Each toothed belt in our plotter is tensioned at one end by pushing its crimped ferrule away from an end wall. This part is what gets pushed. There are three belts a machine, so 6,000 a year.

Datum: the middle of the belt, which is 6 mm wide and 1.4 mm thick and passes straight through. The ferrule's face, 9 wide and 2.8 high, bears on the outer side. Two M3 set screws, 7 mm to either side of the belt and level with it, come through the wall, stand on the profile's end and drive the part outward.

An M5 screw head, 8.5 mm across, sits with its centre 7.7 mm below the belt, and the part must slide past it. Between the head and the wall lies a washer, 12 mm across and 1 mm thick. With the belt taut, the part sits 2 mm off the wall on the beam and 3 mm on the side rails. Pull is 12 N at rest and up to 54 N with the strongest motor stalled. The set screws are adjusted from outside.

The set screws push only if the part itself is their nut, so it needs threads. In 2 mm steel an M3 thread has four turns, which is ample for 27 N a screw. The outline is laser-cut, and the two holes are drilled and tapped in a jig, 14 mm apart.

The M5 head reaches to 3.4 mm below the belt's middle. A height of 6.2 mm puts the lower edge at 3.1 mm, so it passes with 0.3 mm to spare. The washer reaches to 1.7 mm below the belt's middle and would stop the part 1 mm off the wall; at 2 mm there is still 1 mm between them. The slot, 6.6 x 1.8, lets the belt through and leaves a rim all round for the ferrule.

Taking the whole 54 N at the middle, bending is 27 × 7 = 189 N·mm on the 4.4 mm of height that the slot leaves: 189 / (4.4 × 2²/6) = 64 MPa, well below the steel's 235. A length of 21 mm leaves 2 mm outside each thread. The corners are rounded to 2 mm, since it sits where fingers reach.

CAD program (FreeCAD, mm):

```python
"""Belt yoke. Two jack screws pass the end wall, stand on the profile's end and push the yoke and the ferrule out: half a turn from just taut gives 12 N."""

import FreeCAD as App
import Part
from FreeCAD import Vector

YOKE, YOKE_SIZE, YOKE_SLOT = 2, (21, 6.2), (6.6, 1.8)  # the tensioner at one end of each belt
JACK_SPAN = 14


def rounded_box(length, width, height, radius):
    box = Part.makeBox(length, width, height, Vector(-length / 2, -width / 2, 0))
    upright = [e for e in box.Edges if e.BoundBox.ZLength > height / 2]
    return box.makeFillet(radius, upright)


yoke = rounded_box(*YOKE_SIZE, YOKE, 2)
yoke = yoke.cut(rounded_box(*YOKE_SLOT, YOKE, 0.4))
for x in (-JACK_SPAN / 2, JACK_SPAN / 2):
    yoke = yoke.cut(Part.makeCylinder(3 / 2, YOKE + 2, Vector(x, 0, -1)))

result = yoke
Part.show(result)
```
